The collar closes the front of an air cylinder, guides its rod and stops its piston. Datum: the body's step, on which the collar seats; plus is forward.
- Body seat: Ø52; the step is 0.5 mm wide. Seal: O-ring 49 × 1.5.
- A retaining ring bears on the rim from +6.3 mm; its lugs need everything outside Ø39 free in front of the rim.
- Body's front face: +13.5 mm; finish flush with it.
- Ø20 rod, with a pressed bushing Ø23.07 × 10 and, ahead of it, a U-cup 20 × 26 × 4
- At full stroke the piston's front face stands at −0.5 mm. A Ø32 recess in it has its floor at −4 mm, and the collar must stop it there.
- Blows up to 9 kN; air at 1.0 MPa, proof 1.5 MPa
- Yearly need: 20,000

Hub, web and boss make a stepped shape that would waste much bar, so at this volume it is die-cast in A380. Rim, step face, bushing seat and seal groove are then turned in one chucking, which keeps the rod central in the body.

The boss is Ø30 and 4 mm long. It reaches the recess floor, stops the piston and houses part of the bushing, whose seat is 10.3 mm deep so that it lies 0.3 mm below the striking face. The boss keeps its 4° of casting draft.

Blows travel from boss to rim through a 6 mm web. Its inner face lies 0.3 mm forward of the seating plane, so it keeps its tight cast skin. R3 joins the web to the Ø32 hub, and the fillet ends at Ø38, clear of the ring's lugs.

The U-cup sits in a 4.5 mm groove behind a 1.5 mm front wall. The rim's rear edge is broken by only 0.15 mm, as the step is so narrow.

The part in OpenSCAD (millimetres):

```openscad
// Collar. The face that bears on the body's step lies on z = 0; the hub points to the front.

$fn = 180;
eps = 0.01;

EDGE = 0.3;
SEAT_D = 52;  // the body's seat for the collar
COLLAR_DEPTH = 13.5;  // front face to the collar's step
GLAND_H = 1.15;
GLAND_W = 2;
PLUG_D = SEAT_D - 0.1;  // the rim slips into the body's anodised seat
GLAND_D = SEAT_D - 2 * GLAND_H;
COLLAR_T = 6.3;
COLLAR_GLAND = 2.1;
HUB_D = 32;
HUB_H = COLLAR_DEPTH - COLLAR_T;  // flush with the body's front face
HUB_R = 3;
BOSS_D = 30;  // inner boss: carries the bushing and stops the piston
BOSS_H = 4;
POCKET_D = 46;  // inside the rim the web keeps its tight cast skin; it takes the piston's blow
POCKET_H = 0.3;
COLLAR_DRAFT = 4;
COLLAR_R = 1;
STEP_EDGE = 0.15;  // the rim's rear edge is only just broken, as it bears on the body's narrow step
ROD_HOLE = 20.5;
BUSH_D = 23;
BUSH_L = 10;
BUSH_SUNK = 0.3;
CUP_D = 26;
CUP_GROOVE_W = 4.5;
CUP_WALL = 1.5;
COLLAR_NOSE = COLLAR_T + HUB_H;
CUP_FRONT = COLLAR_NOSE - CUP_WALL;

// Points of an arc from angle a to angle b.
function arc(centre, r, a, b, steps = 24) =
    [for (i = [0:steps]) let (t = a + (b - a) * i / steps) centre + r * [cos(t), sin(t)]];

// Half section of the collar, as (radius, z), with its stepped bore.
module collar_section() {
    hub = HUB_D / 2;
    boss = BOSS_D / 2;
    pocket = POCKET_D / 2;
    rim = PLUG_D / 2;
    hole = ROD_HOLE / 2;
    seat = BUSH_D / 2;
    tail = -BOSS_H;
    bush_end = tail + BUSH_L + BUSH_SUNK;
    root_z = POCKET_H - COLLAR_R;
    boss_root = [boss + (root_z - tail) * tan(COLLAR_DRAFT) + COLLAR_R / cos(COLLAR_DRAFT), root_z];
    hub_root = [hub + HUB_R, COLLAR_T + HUB_R];

    polygon(concat(
        [[seat + EDGE, tail], [boss, tail]],
        arc(boss_root, COLLAR_R, 180 - COLLAR_DRAFT, 90),
        [
            [pocket - 2 * POCKET_H, POCKET_H],
            [pocket, 0],
            [rim - STEP_EDGE, 0],
            [rim, STEP_EDGE],
            [rim, COLLAR_T - EDGE],
            [rim - EDGE, COLLAR_T]
        ],
        arc(hub_root, HUB_R, 270, 180),
        [
            [hub, COLLAR_NOSE - EDGE],
            [hub - EDGE, COLLAR_NOSE],
            [hole + EDGE, COLLAR_NOSE],
            [hole, COLLAR_NOSE - EDGE],
            [hole, bush_end],
            [seat, bush_end],
            [seat, tail + EDGE]
        ]
    ));
}

rotate_extrude()
    difference() {
        collar_section();

        // gland in the rim
        translate([GLAND_D / 2, COLLAR_GLAND])
            square([GLAND_H, GLAND_W]);

        // groove for the cup
        translate([ROD_HOLE / 2 - eps, CUP_FRONT - CUP_GROOVE_W])
            square([(CUP_D - ROD_HOLE) / 2 + eps, CUP_GROOVE_W]);
    }
```
